Inside the round hull of a three-rotor camera drone, 85 mm in inner radius, one part must carry the camera gimbal and the battery tray and draw heat from three motor controllers; 100 are needed a year. From the craft's centre, x aft and y right, it rests on four 9 mm posts at (±44, ±45), whose M2.5 screws pass up into the tray, and holds four rubber dampers at (±16, ±31) with 6 mm necks and grooves for 1 mm; the controllers, each 36 x 17 mm with its length along x, lie on top at (4, ±50.5) and (12, -69). The gimbal brings 21 N in a landing and a payload slung across the centre 15 N in a climb, while cooling air and wires must rise through the middle, and the solder joints of a board below, at x = 26 to 62 within 30 mm of the centreline, must stay open.

The dampers' grooves set the thickness at 1 mm. Aluminium 5052-H32 sheet spreads heat well, and laser cutting gives the whole outline without tooling. Black anodising helps it to give off heat.

The body is 97 x 81 mm, with rounded ears out to the posts. Wings run under the controllers to y = -76.5 and +58, so each unit overhangs its wing by only 1 mm at the side, and the farthest corner stays inside the hull.

A 45 x 46 mm window in the middle passes air and wires. The rear is open from x = 26, 60 mm wide, over the solder joints, and a similar notch lightens the front. Two 5 mm bars remain across the plate. If they share the payload, each takes 7.5 N over 46 mm: 86 N mm on a section modulus of 0.83 mm³, or about 105 MPa, below the sheet's yield of some 190. The damper holes keep 5 mm of metal to the window.

The model, in build123d:

```python
"""Frame plate. It carries gimbal and battery, and its wings spread the heat of the speed controllers."""

from build123d import *

M25_CLEAR = 2.9
BELLY_SCREWS = [(x, y) for x in (-44, 44) for y in (-45, 45)]
BELLY_POST = 9
FRAME_T = 1
FRAME_L = 2 * BELLY_SCREWS[-1][0] + BELLY_POST
FRAME_W = 81
FRAME_WINDOWS = ((-60, -29, 60), (-24, 21, 46), (26, 60, 60))  # from x, to x, width
ESC, ESC_AT = (36, 17, 6), ((4, -50.5), (4, 50.5), (12, -69))  # left, right, tail
DAMPER_HOLE = 6
DAMPERS = [(x, y) for x in (-16, 16) for y in (-31, 31)]

with BuildPart() as frame:
    with BuildSketch() as outline:
        Rectangle(FRAME_L, FRAME_W)
        for x, y in ESC_AT:
            with Locations((x, y / 2)):
                Rectangle(ESC[0] - 4, abs(y) + ESC[1] - 2)
        fillet(outline.vertices().filter_by(lambda v: abs(v.X) < FRAME_L / 2), 2)
        for x, y in BELLY_SCREWS:
            SlotCenterPoint((x, y * 0.9), (x, y), BELLY_POST)
        for front, rear, width in FRAME_WINDOWS:
            with Locations(((front + rear) / 2, 0)):
                RectangleRounded(rear - front, width, 5, mode=Mode.SUBTRACT)
        with Locations(*DAMPERS):
            Circle(DAMPER_HOLE / 2, mode=Mode.SUBTRACT)
        with Locations(*BELLY_SCREWS):
            Circle(M25_CLEAR / 2, mode=Mode.SUBTRACT)
    extrude(amount=FRAME_T)

result = frame.part
```
